Under a 300 °C plate, the floor of an aluminium tray should stay near 120 °C. The insulation that does this lies on that floor, 180 mm square with 20 mm corner radii, and the heater's underside is 10 mm above it.

From the centre, it must clear four 10 mm spacers at ±50, ±50 mm. Eight sprung screw heads, 7 mm across, hang to 4.5 mm above the floor at ±50, ±17 and ±17, ±50, and shift by up to 0.4 mm as the plate grows. M4 screw tips may come through the floor at ±42, ±72 and at -22, 22. A 50 mm hole in the middle of the floor passes leads and a socket spanner. Over it, within 22 mm of the centre, two temperature probes, two heater terminals and the plate's earth screw hang down past the pad's top. Upright side boards, 8 mm thick, stand against the walls on tabs 120 mm wide that reach the floor; their wider shoulders start 8 mm up. The space is closed off from the wafer. Yearly need: 300.

Rigid ceramic fibre board stands the heat and can be laser cut to any outline, which suits a part that is mostly holes. Since the space is closed off from the wafer, its dust does no harm there. People must not breathe it, though, and the floor's hole is open below. So the board is to be ordered in soluble alkaline-earth silicate fibre, not in refractory ceramic fibre, whose dust is classed as a carcinogen. It is bought rigidised, to shed little, and pre-fired, or its binder would smoke at the first heating. It is cut under extraction and fitted with a dust mask on.

The board is 8 mm thick. That leaves 2 mm of air under the heater and puts the pad's top just under the side boards' shoulders, which keep it down without screws. With a conductivity of about 0.1 W/mK, the 154 mm square under the heater passes about 0.1 × 0.0237 × 180 / 0.008 = 53 W.

The outline is 179.5 mm, so it drops in. Notches of 120.5 × 8 mm on the four sides take the tabs and lock pad and side boards together. Spacers and screw heads get 11 mm holes: 0.5 mm round the spacers, 2 mm round the heads that move. Screw tips get 8 mm holes. The middle hole is 48 mm, slightly smaller than the floor's, and still passes the socket.

The model, in build123d:

```python
"""Insulation pad."""

from build123d import *

POSTS = (84, 144)
POST_D = 8
LEAD_HOLE = 50
TRAY_EARTH = (-22, 22)
WELL = 180
WELL_R = 20
PAD_T = 8
STRIP_T = 8
STRIP_TAB = 120
LINER_PLAY = 0.5
BUSH_D = 10
LANE = 50
SCREW_PITCH = 34


def corners(w, h):
    return [(i * w / 2, j * h / 2) for i in (-1, 1) for j in (-1, 1)]


MOUNTS, CLAMPS = corners(2 * LANE, 2 * LANE), corners(2 * LANE, SCREW_PITCH) + corners(SCREW_PITCH, 2 * LANE)

with BuildPart() as pad:
    with BuildSketch():
        RectangleRounded(WELL - LINER_PLAY, WELL - LINER_PLAY, WELL_R)
        Circle(LEAD_HOLE / 2 - 1, mode=Mode.SUBTRACT)  # a socket reaches the probes and the earth screw
        with Locations(MOUNTS + CLAMPS):
            Circle(BUSH_D / 2 + LINER_PLAY, mode=Mode.SUBTRACT)
        with Locations(corners(*POSTS) + [TRAY_EARTH]):
            Circle(POST_D / 2, mode=Mode.SUBTRACT)
        with PolarLocations(WELL / 2, 4):  # notches that hold the strips against the walls
            Rectangle(2 * STRIP_T + LINER_PLAY, STRIP_TAB + LINER_PLAY, mode=Mode.SUBTRACT)
    extrude(amount=PAD_T)

result = pad.part
```
